The belts of a pool robot must be tightened at assembly and again in service, from the robot's side, with its cover off and with hand tools. This part is the pin that the belt's idler wheel turns on, and it sets the tension.

It stands on a steel plate with a 6.6 mm hole for an M6 screw and a nut behind. The idler has a bore of 22.2 mm and lies from 0.3 to 34.2 mm off the plate's face. It must not come off outward. Its axis has to shift by at least 8 mm between slack and tight, and then stay put.

The belt pushes the idler with up to 284 N, centred 23.2 mm from the plate. The idler is plastic and slides on this pin, in pool water. Two per robot, 2,000 a year.

A round pin with its screw hole off centre does the tightening without another moving part. The hole lies 5 mm from the axis, so half a turn shifts the idler by 10 mm. The M6 screw then clamps the pin to the plate.

The pin is 22 mm across, which still leaves 2.7 mm of steel beside the hole. The belt tips it with 284 N × 23.2 mm = 6.6 N m. In the worst position the foot's edge is 5.5 mm from the screw, so about 1.2 kN of preload keeps it from tipping. To stay put it needs more. At a friction of 0.15 the sideways push takes 284 N / 0.15 = 1.9 kN. The push also turns the pin about its screw with 284 N × 5 mm = 1.4 N m, which on a mean radius of 5 mm takes another 1.9 kN. The screw must therefore be tightened to at least 3.8 kN, 42% of the 9 kN at which a stainless M6 of class 70 yields.

A head of 28 × 2.2 mm holds the idler on, with 0.3 mm of play at each end, 0.6 mm in all. A 4 mm blind hole, 11 mm from the screw, takes a pin spanner that holds the tension while the screw is tightened.

It is 316, turned on its own axis so that the running surface is true, then drilled in a jig.

The part in FreeCAD (millimetres):

```python
"""Eccentric. The idler's pin: turned about its screw, it tightens the belt.

Drawn about the pin's own axis, with z measured from the robot's middle: the plate's face is at z = 160.76, and the head lies toward +z.
"""

import FreeCAD as App
import Part
from FreeCAD import Vector

FLANGE_T = 2.5
TEETH_X = (175.5, 192.5)
PAD_X = 156
OUTPUT_PLATE_T = 4.76
ECCENTRIC = 5
ECCENTRIC_D = 22
ECCENTRIC_HEAD = (28, 2.2)

PLATE_FACE_X, IDLER_FACE_X = PAD_X + OUTPUT_PLATE_T, TEETH_X[1] + FLANGE_T
SPANNER_HOLE_D = 4
SPANNER_HOLE_AT = 6
SPANNER_HOLE_DEPTH = 6
ECCENTRIC_FACE_X = IDLER_FACE_X + 0.3 + ECCENTRIC_HEAD[1]

r, head, under = ECCENTRIC_D / 2, ECCENTRIC_HEAD[0] / 2, IDLER_FACE_X + 0.3
lead_in = Part.makeCone(r - 0.5, r, 0.5, Vector(0, 0, PLATE_FACE_X))
shank = Part.makeCylinder(r, under - PLATE_FACE_X - 0.5, Vector(0, 0, PLATE_FACE_X + 0.5))
flange = Part.makeCylinder(head, ECCENTRIC_HEAD[1], Vector(0, 0, under))
pin = shank.fuse([lead_in, flange]).removeSplitter()

screw_hole = Part.makeCylinder(3.3, ECCENTRIC_FACE_X - PLATE_FACE_X + 2, Vector(ECCENTRIC, 0, PLATE_FACE_X - 1))
spanner_hole = Part.makeCylinder(
    SPANNER_HOLE_D / 2, SPANNER_HOLE_DEPTH, Vector(-SPANNER_HOLE_AT, 0, ECCENTRIC_FACE_X - SPANNER_HOLE_DEPTH)
)
pin = pin.cut(screw_hole).cut(spanner_hole)

result = pin
Part.show(result)
```
